A short intermediate shaft carries the drive through the side wall of a paper feeder, from a large gear outside to a pinion inside. Distances are from its inner end.

- Brass pinion, bore 5 mm, from 0 to 11 mm. Its teeth are in the first 5 mm, and an M3 set screw holds it at 8 mm.
- Two plain plastic bushes in the wall, bore 5.04 mm. Together with their flanges they fill 11.2 to 19.7 mm.
- Plastic gear, bore 5 mm, from 19.9 to 30.9 mm. It is driven by a 2 x 10 mm grooved pin, 8 mm from the gear's inner face. The gear goes on last, after the shaft is in the wall.
- Torque is 0.22 N m, which puts 23 N on the pinion's teeth, 10.7 mm from the middle of the nearer bush.
- It turns at about 100 rpm for one second a sheet, without oil.
- Quantity: 300 a year.

The shaft must pass through both bushes before the gear goes on, so it is a plain pin without shoulders, and the pinion and gear take the end thrust. It is turned from 303 stainless and ground to 4.96 mm, which leaves 0.08 mm of play in the bushes and slides into both 5 mm bores.

The overhung pinion loads it most: 23 N x 10.7 mm = 246 N mm. A 4.96 mm round has 12 mm³, so the stress is 21 MPa.

A flat 4 mm long, centred 8 mm from the inner end, takes the set screw and keeps its burr off the bore. A set screw would strip its thread in the plastic gear, so a 2 mm cross hole at 27.9 mm takes the grooved pin. The pin carries 0.22 N m/4.96 mm = 44 N at each side, or 14 MPa in shear.

The shaft is 30.9 mm long and ends flush with pinion and gear. Both ends are chamfered 0.4 mm.

The part in FreeCAD (millimetres):

```python
"""Lay shaft."""

import FreeCAD as App
import Part
from FreeCAD import Vector

SHAFT_D = 5
FLAT = 0.5
PICK_HALF = 106.8
CAM_T = 5
GEAR_L = 11
GEAR_SCREW = 8
LAY_D = 4.96
LAY_FLAT_L = 4
GEAR_NOSE = 1.5  # with PICK_HALF and CAM_T, it places the shaft's inner end from the middle of the paper
INNER_GEARS = -PICK_HALF - CAM_T - GEAR_NOSE
OUTER_GEARS = -133.2
LAY_L = INNER_GEARS - OUTER_GEARS + GEAR_L
LAY_PIN, LAY_PIN_AT = (2, 10), LAY_L - GEAR_L + GEAR_SCREW  # ISO 8742 pin: its grooves grip the steel shaft, its plain ends lie in the acetal hub


def slab(x0, x1, y0, y1, z0, z1):
    return Part.makeBox(x1 - x0, y1 - y0, z1 - z0, Vector(x0, y0, z0))


r = LAY_D / 2
shaft = Part.makeCylinder(r, LAY_L)
shaft = shaft.makeChamfer(0.4, [e for e in shaft.Edges if isinstance(e.Curve, Part.Circle)])
flat = slab(-r, r, SHAFT_D / 2 - FLAT, SHAFT_D, GEAR_SCREW - LAY_FLAT_L / 2, GEAR_SCREW + LAY_FLAT_L / 2)
pin_hole = Part.makeCylinder(LAY_PIN[0] / 2, 2 * LAY_D, Vector(0, -LAY_D, LAY_PIN_AT), Vector(0, 1, 0))
shaft = shaft.cut(flat).cut(pin_hole)

result = shaft
Part.show(result)
```
